This part holds the fixed axle of a hub-motor wheel on a robot's 4 mm aluminium base plate. Datum: the middle of its seat on that plate.

- Axle: 16 mm, its line 13 above the plate. A flat on its top is 19.5 above the plate.
- A steel clamp plate, 48 x 44 with the 44 along the axle, lies on the flat. Its four M6 screws stand 28 apart across the axle and 26 along it, and press with 12 kN in all.
- Two M6 screws come up through the base plate, 14 each side of the axle line, and reach 9 mm in.
- Two 4 mm dowels stand 4 proud of the plate under the axle line, 14 each way from the datum. Their distance varies slightly.

The wheel's load, up to 380 N, acts 64 mm outboard of the datum; the motor's torque is 12 N m. Indoor use, 1,000 a year.

A short block with a round seat carries the axle along its whole 44 mm. At 1,000 a year, milling 6061-T6 bar in two set-ups needs no casting tool.

The block is 18.5 high. The clamp plate therefore stays 1 mm clear of it, and all 12 kN goes into the axle. The seat opens upward at the full 16 mm, so the axle can also be laid in from above.

Six M6 holes serve both sides: the four outer ones take the clamp's screws, and the middle pair takes those from below. The wheel pushes the block up and tilts it about its inner edge, 22 mm from these two screws, so they share 380 x 86 / 22 = 1.5 kN.

One dowel is pressed in and fixes the position. The other stands in a 5 x 4.04 slot along the axle, which sets the angle and takes up the scatter in distance. Under the seat 5 mm remain, enough for the 4 mm dowel ends.

CAD program (CadQuery, mm):

```python
"""Axle saddle."""

import cadquery as cq

TYRE_D = 165
AXLE_Z = TYRE_D / 2
FLOOR_Z = 62.5
WALL = 3
AXLE_D = 16
AXLE_FLAT = 6.5
LEAD_IN = 0.5
DRIVE_PLATE_T = 4
SADDLE_L = 48
SADDLE_W = 44
SADDLE_GAP = 1
SADDLE_PITCH_X = 28
SADDLE_PITCH_Y = 26
DOWEL_D = 4
DOWEL_PITCH = 28
DOWEL_PRESS = 0.03
DOWEL_SLOT_L, DOWEL_SLOT_PLAY = 5, 0.04  # one dowel is pressed into the saddle; the other stands in a slot, and only clocks it
DRIVE_PLATE_Z = FLOOR_Z + WALL
DRIVE_TOP = DRIVE_PLATE_Z + DRIVE_PLATE_T
CAP_Z = AXLE_Z + AXLE_FLAT
SADDLE_H = CAP_Z - SADDLE_GAP - DRIVE_TOP

groove = (
    cq.Workplane("XZ")
    .moveTo(-AXLE_D / 2, AXLE_Z - DRIVE_TOP)
    .threePointArc((0, AXLE_Z - DRIVE_TOP - AXLE_D / 2), (AXLE_D / 2, AXLE_Z - DRIVE_TOP))
    .lineTo(AXLE_D / 2, SADDLE_H - LEAD_IN)
    .lineTo(AXLE_D / 2 + LEAD_IN, SADDLE_H)  # lead-in
    .lineTo(-AXLE_D / 2 - LEAD_IN, SADDLE_H)
    .lineTo(-AXLE_D / 2, SADDLE_H - LEAD_IN)
    .close()
    .extrude(SADDLE_W, both=True)
)

saddle = (
    cq.Workplane("XY")
    .box(SADDLE_L, SADDLE_W, SADDLE_H, centered=(True, True, False))
    .cut(groove)
    .rarray(SADDLE_PITCH_X, SADDLE_PITCH_Y / 2, 2, 3)
    .circle(3)  # M6
    .cutBlind(SADDLE_H)
    .pushPoints([(0, -DOWEL_PITCH / 2)])
    .circle((DOWEL_D - DOWEL_PRESS) / 2)
    .cutBlind(SADDLE_H)
    .pushPoints([(0, DOWEL_PITCH / 2)])
    .slot2D(DOWEL_SLOT_L, DOWEL_D + DOWEL_SLOT_PLAY, 90)
    .cutBlind(SADDLE_H)
)

result = saddle
```
